This plate ties one corner of a hexagonal tube frame together and carries the feet of two platform legs. Datum: middle of the short tube's outer face, on top of the frame; y points inward. The short tube is 400 mm long outside, the long tubes join at 120°, and all are 200 wide.

- Frame threads M12: (0, 40), (0, 160), (±293, 241), (±189, 301). Pins of 8, standing up 10: (±241, 271).
- Leg feet, 90 × 220: centres (±127, 94), lengthwise 30° off x, inner ends turned inward. Each has four M10 screws on 68 × 80, the 80 lengthwise, and two 8 mm pins 176 apart, 10 deep.
- Cable sockets M25, M20, M16: x = ±42, ±76, ±104 at y = 22.
- Two M16 floor anchors, drilled through the plate, clear of the tubes.

A leg loads its foot with up to 20.4 kN, 105 above the plate. At rest it leans 22° across the foot; its joint lets it swing 35° either way from there, and tilt up to 40° along the foot at the same time. 90 a year.

The foot screws ask for a thick plate. The worst case for them is a leg that leans 57° across the foot and 40° along it at once. The side force is then 13.1 kN in each of the two directions; acting 105 mm up, it puts 10.1 kN on a screw from across the foot and 8.6 kN from along it, plus a 2.1 kN share of the direct load. The screw at the pulled corner thus bears 20.8 kN, below the 33 kN proof load of an M10 of class 8.8. The M10 threads run through 20 mm of S235.

The outline is laser cut. It follows the frame's corner for 300 mm along each long tube and returns 215 mm across it, so the plate reaches all three tubes and supports both feet fully.

Six M12 screws sit in counterbores 13 mm deep, so their heads stay below the top face, with 7 mm of steel under each. Pin holes are blind, 13 mm deep, from above for the feet and from below for the frame, so no pin can drop through. The 22 mm anchor holes lie at (±116, 325), inside the frame, where a drill passes the long tubes' inner walls.

CAD program (FreeCAD, mm):

```python
"""Corner plate."""

import math

import FreeCAD as App
import Part
from FreeCAD import Vector

TUBE_W = 200
MITRE = 30
BASE_LONG, BASE_SHORT = 1700, 400
BASE_SIDE = (BASE_LONG + 2 * BASE_SHORT) / math.sqrt(12)  # from the centre to the outer faces
BASE_CORNER = (BASE_SHORT + 2 * BASE_LONG) / math.sqrt(12)
PAD_PITCH = 120
BASE_PAD_X = 595
ANCHOR_X, ANCHOR_Y, ANCHOR_HOLE = 610, 235, 22  # for M16 floor anchors, drilled and set through the corner plates, clear of the legs
PLATE_T, PLATE_SIDE, PLATE_RETURN = 20, 300, 215
CLEAR = {3: 3.4, 4: 4.5, 5: 5.5, 6: 6.6, 8: 9, 10: 11, 12: 13.5}
COUNTERBORE = {3: (6.5, 3.5), 5: (10, 5.5), 6: (11, 6.5), 10: (18, 11), 12: (20, 13)}
BRACKET_W, BRACKET_L = 90, 220
BRACKET_BOLTS = [(sx * 34, sy * 40) for sx in (1, -1) for sy in (1, -1)]  # M10, screwed in from above through the leg's foot
BRACKET_DOWELS = [(0, -88), (0, 88)]
DOWEL_D = 8
DOWEL_OUT = 10
POWER_CABLE = (25, 42)  # thread, x
ENCODER_CABLE = (20, 76)
SWITCH_CABLE = (16, 104)
CABLES = (POWER_CABLE, ENCODER_CABLE, SWITCH_CABLE)
SOCKET_Y = 22
LEG_Y = BRACKET_L / 2 - BASE_SIDE
LOWER_X = (BASE_LONG - BRACKET_W) / 2


def turn(angle):
    return App.Placement(Vector(0, 0, 0), App.Rotation(Vector(0, 0, 1), angle))


def move(x, y):
    return App.Placement(Vector(x, y, 0), App.Rotation())


SIDES = [-1, 1] * 3
PAIRS = [turn(120 * (k // 2)) for k in range(6)]
HANDS = [turn(90 + 90 * s) for s in SIDES]  # all feet are built alike, and every second one is turned half round
LOWER_BRACKETS = [pair * move(s * LOWER_X, LEG_Y) * hand for pair, s, hand in zip(PAIRS, SIDES, HANDS)]
BASE_SIDES = [turn(a) * move(0, -BASE_SIDE) for a in (0, 120, 240)]
BASE_CORNERS = [turn(a) * move(0, -BASE_CORNER) for a in (60, 180, 300)]  # right, rear, left


def under(piece, brackets, points):
    """Where points of the brackets' feet lie in the plan of a frame piece."""
    spots = [(piece.inverse() * bracket).multVec(Vector(x, y, 0)) for bracket in brackets for x, y in points]
    return [(p.x, p.y) for p in spots]


BASE_PADS, SHORT_PADS = ([(x, TUBE_W / 2) for x in xs] for xs in ((-BASE_PAD_X, BASE_PAD_X), (0,)))
BASE_PAD_HOLES, SHORT_PAD_HOLES = ([(x, y + s * PAD_PITCH / 2) for x, y in pads for s in (-1, 1)] for pads in (BASE_PADS, SHORT_PADS))
ANCHORS = [(s * ANCHOR_X, ANCHOR_Y) for s in (-1, 1)]
PLATE_BOLTS = SHORT_PAD_HOLES + under(BASE_CORNERS[0], BASE_SIDES[:1], BASE_PAD_HOLES[2:]) + under(BASE_CORNERS[0], BASE_SIDES[1:2], BASE_PAD_HOLES[:2])
PLATE_ANCHORS = under(BASE_CORNERS[0], BASE_SIDES[:1], ANCHORS[1:]) + under(BASE_CORNERS[0], BASE_SIDES[1:2], ANCHORS[:1])
PLATE_PINS = under(BASE_CORNERS[0], BASE_SIDES[:1], BASE_PADS[1:]) + under(BASE_CORNERS[0], BASE_SIDES[1:2], BASE_PADS[:1])
PLATE_BRACKET_BOLTS = under(BASE_CORNERS[0], LOWER_BRACKETS[1:3], BRACKET_BOLTS)
PLATE_DOWELS = under(BASE_CORNERS[0], LOWER_BRACKETS[1:3], BRACKET_DOWELS)
PLATE_SOCKETS = [(thread, (s * x, SOCKET_Y)) for thread, x in CABLES for s in (-1, 1)]


def bore(shape, d, depth, z, points):
    """Holes that reach down from height z."""
    for x, y in points:
        shape = shape.cut(Part.makeCylinder(d / 2, depth, Vector(x, y, z - depth)))
    return shape


def counterbored(shape, size, depth, z, points):
    shape = bore(shape, CLEAR[size], depth, z, points)
    d, head = COUNTERBORE[size]
    return bore(shape, d, head, z, points)


def corner_plate_outline():
    """From the frame's corner along its long side, then square to that across the tube."""
    sin, cos = math.sin(math.radians(MITRE)), math.cos(math.radians(MITRE))
    x, y = BASE_SHORT / 2 + PLATE_SIDE * sin, PLATE_SIDE * cos
    half = [(BASE_SHORT / 2, 0), (x, y), (x - PLATE_RETURN * cos, y + PLATE_RETURN * sin)]
    return half + [(-x, y) for x, y in half[::-1]]


outline = [Vector(x, y, 0) for x, y in corner_plate_outline()]
plate = Part.Face(Part.makePolygon(outline + outline[:1])).extrude(Vector(0, 0, PLATE_T))
plate = counterbored(plate, 12, PLATE_T, PLATE_T, PLATE_BOLTS)
plate = bore(plate, ANCHOR_HOLE, PLATE_T, PLATE_T, PLATE_ANCHORS)
plate = bore(plate, 10, PLATE_T, PLATE_T, PLATE_BRACKET_BOLTS)
plate = bore(plate, DOWEL_D, DOWEL_OUT + 3, PLATE_T, PLATE_DOWELS)
for size, spot in PLATE_SOCKETS:
    plate = bore(plate, size, PLATE_T, PLATE_T, [spot])
plate = bore(plate, DOWEL_D, DOWEL_OUT + 3, DOWEL_OUT + 3, PLATE_PINS)  # from below

result = plate
Part.show(result)
```
